Two fibre plugs have to be held side by side as a pair, 6.25 mm between axes, and be swapped by hand to reverse polarity. Each housing is 4.47 mm square and, from 13.6 to 18.0 mm behind its nose, has a 0.6 mm high slot right over its roof, open to both sides, and a 0.4 mm rebate along each lower edge, whose inner face leans 30° off square; behind it, the latch's back leans forward 20° from 20.0 mm at 3.4 mm above the axis, and a 5.4 mm boot starts at 20.15 mm. The pair may be 13 mm wide, nothing may lie ahead of 13.25 mm, polarity marks need a visible place, V-0 applies, and 1,000,000 clips are used a year.

Each plug should click in from the side, so the clip needs a springy jaw; V-0 polyamide 6 provides it in one moulding. The mould opens along the plugs' axis. The gripping faces run that way too, but are left without draft, so that they hold the plugs parallel.

A 1.74 mm middle wall fills the 1.78 mm between the housings and sets the pitch. Tabs 0.55 mm thick and 4.3 mm long enter the roof slots, whose ends hold the plugs lengthwise. Below, 0.8 mm jaws end in hooks that catch 0.38 mm deep. Bending a 4.1 mm long jaw down that far takes about 3.3 N when moist. With friction of 0.3, the hook's sloped faces make that about 4 N to push a plug in and 14 N to take it out, both possible by hand.

Over the jaws the clip is 11.6 mm wide. Two 4.4 × 2.7 mm flags lean along the latches' backs, above the boots, with room for polarity marks.

The part in OpenSCAD (millimetres):

```openscad
// Duplex clip. The origin lies between the plugs, at the clip's front. The faces that grip have no draft, and hold each nose within 0.15.

$fn = 96;

INSIDE_R = 0.2;
LAND = 0.2;
PLAY = 0.1;
SNUG = 0.02;
PITCH = 6.25;
FRAME = 4.47;
ROOF = FRAME / 2;
CLEAR_X = 13.6;  // a deep adapter takes 13.25 of the plug: the clip stays behind this
HOUSING_L = 20;
SLOT_L = 4.4;
REBATE = 0.4;
HOOK_LEAN = 30;  // degrees off square, on hook and rebate: the hook still clicks in on a wide housing, and wedges it against the clip's wall
HOOK_RUN = REBATE * tan(HOOK_LEAN);
BACK_Z = 3.4;
BACK_LEAN = 20;
FLAG_W = 4.4;
FLAG_H = 2.7;
FLAG_T = 0.7;
FLAG_R = 0.6;
FLAG_Z = 3.2;
WAIST_TOP = 5;
// jaws and hooks
TAB_T = 0.55;
JAW_T = 0.8;
HOOK_H = REBATE;
HOOK_L = 0.8;
SHUT_OFF = 5;  // degrees by which the wall's top rises behind the tabs, where the mould's halves shut on each other
CLIP_X = CLEAR_X + PLAY / 2;
TAB_L = SLOT_L - PLAY;
CLIP_L = HOUSING_L - CLIP_X;
CLIP_H = ROOF + SNUG + JAW_T;
CLIP_TOP = ROOF + SNUG + TAB_T;

// Where the leaning back of the latch's root lies at height z.
function back_x(z) = HOUSING_L - (z - BACK_Z) * tan(BACK_LEAN);

// The front of the clip's flags at height z, from the clip's front: they lean along the latches' backs.
function flag_x(z) = back_x(z) + PLAY - CLIP_X;

// The height of the clip's middle wall behind the tabs, at x from the clip's front.
function wall_top(x) = CLIP_TOP + (x - TAB_L) * tan(SHUT_OFF);

// The points of a rounded corner, from one angle to another.
function corner(centre, from, to, steps = $fn / 4) = [
    for (i = [0:steps])
        let (a = from + (to - from) * i / steps)
        centre + INSIDE_R * [cos(a), sin(a)]
];

wall = PITCH / 2 - ROOF - SNUG;
side = PITCH / 2 + ROOF;
under = ROOF + SNUG;
hook = side - REBATE + SNUG;
flag_top = FLAG_Z + FLAG_H;
waist = flag_x(WAIST_TOP);

// Extrudes a profile drawn in y and z along x, from the clip's front.
module along_x(length) {
    rotate([90, 0, 90])
        linear_extrude(length)
            children();
}

// Extrudes a profile drawn in x and z to both sides of the middle.
module across_y(half_width) {
    rotate([90, 0, 0])
        linear_extrude(2 * half_width, center = true)
            children();
}

// Two polarity flags on a waist
module waist_bar() {
    translate([-PITCH / 2, FLAG_Z])
        square([PITCH, WAIST_TOP - FLAG_Z]);
}

module flag_slab() {
    across_y(side)
        polygon([
            [flag_x(FLAG_Z), FLAG_Z],
            [flag_x(FLAG_Z) + FLAG_T, FLAG_Z],
            [flag_x(flag_top) + FLAG_T, flag_top],
            [flag_x(flag_top), flag_top],
        ]);
}

module flags() {
    intersection() {
        along_x(2 * CLIP_L) {
            for (s = [-1, 1])
                translate([s * (side - FLAG_W / 2), FLAG_Z + FLAG_H / 2])
                    offset(r = FLAG_R)
                        offset(delta = -FLAG_R)
                            square([FLAG_W, FLAG_H], center = true);
            waist_bar();
        }
        flag_slab();
    }
}

// Middle wall, which rises to the waist
module middle() {
    across_y(wall)
        polygon([
            [0, -CLIP_H],
            [CLIP_L, -CLIP_H],
            [CLIP_L, under],
            [flag_x(FLAG_Z) + FLAG_T, FLAG_Z],
            [waist + FLAG_T, WAIST_TOP],
            [waist, WAIST_TOP],
            [waist, wall_top(waist)],
            [TAB_L, CLIP_TOP],
            [0, CLIP_TOP],
        ]);
}

// Upper tabs that fill the housings' slots, and hooked jaws below
module grips() {
    along_x(TAB_L)
        for (m = [0, 1])
            mirror([m, 0])
                polygon(concat(
                    [
                        [0, -CLIP_H],
                        [hook + HOOK_L, -CLIP_H],
                        [hook + HOOK_L, -under],
                        [hook + LAND, HOOK_H - under],
                        [hook, HOOK_H - under],
                        [hook - HOOK_RUN, -under],
                    ],
                    corner([wall + INSIDE_R, INSIDE_R - under], 270, 180),
                    corner([wall + INSIDE_R, under - INSIDE_R], 180, 90),
                    corner([side - INSIDE_R, under + INSIDE_R], 270, 360),
                    corner([side - INSIDE_R, CLIP_TOP - INSIDE_R], 0, 90),
                    [[0, CLIP_TOP]]
                ));
}

union() {
    middle();
    flags();
    grips();
}
```
